A wide steel cover hangs on two hinges, screwed to its 1.2 mm top sheet. That sheet is too thin to hold the screws. Design the reinforcement that goes under it at each hinge and takes their threads.

From the hinge line, at the hinge's middle: the two M5 screws are 16 mm forward and 15 either side. They are 12 long, countersunk in a leaf 6 thick, so 6 mm is left for the sheet, your part and its threads. The underside of the sheet is flat from 1 to 67 mm forward. The cover's end plate stands 46.8 mm outboard; tie into it if you can. Weight and gas struts put about 200 N on each hinge, in changing directions. One part number for left and right, please: 1,200 a year.

I use a flat plate of 2 mm DC01, laser cut and welded under the sheet. By itself it is (2 / 1.2)³ = 4.6 times as stiff as the sheet, so the pull of the screws spreads instead of dimpling the cover.

Its threads are self-clinching M5 nuts, pressed into two 6.4 mm holes. Sheet, plate and nut add up to 1.2 + 2 + 2 = 5.2 mm, and the screw's 6 mm fills them.

The plate is 93.4 long, twice 46.7, so it ends 0.1 mm from the end plate and can be welded to that as well. Being symmetrical, it fits either side. It is 60 deep and lies from 5 to 65 mm forward, within the flat. The holes are 11 mm from the rear edge, and most of the plate reaches forward.

CAD program (FreeCAD, mm):

```python
"""Hinge doubler. The origin is in the middle of its underside, 35 mm forward of the hinge line; y points forward, z up to the cover's sheet."""

import FreeCAD as App
import Part
from FreeCAD import Vector

WIDTH = 1460
T = 1.2
HEAVY = 2  # thickness of the doubler
GAP = 0.1  # at welded edges
HINGE_X = 682
LEAF_HOLES = (15, 16)
DOUBLER_W = 60
DOUBLER_Y = 35
CLINCH = {3: 4.2, 4: 5.4, 5: 6.4, 6: 8.7}  # for self-clinching nuts
SIDES = (1, -1)  # right, left

length = 2 * (WIDTH / 2 - T - GAP - HINGE_X)
width = DOUBLER_W
t = HEAVY
places = [Vector(s * LEAF_HOLES[0], LEAF_HOLES[1] - DOUBLER_Y, -t) for s in SIDES]
d = CLINCH[5]

flat = Part.makeBox(length, width, t, Vector(-length / 2, -width / 2, 0))
holes = [Part.makeCylinder(d / 2, 3 * t, p) for p in places]

result = flat.cut(holes)
Part.show(result)
```
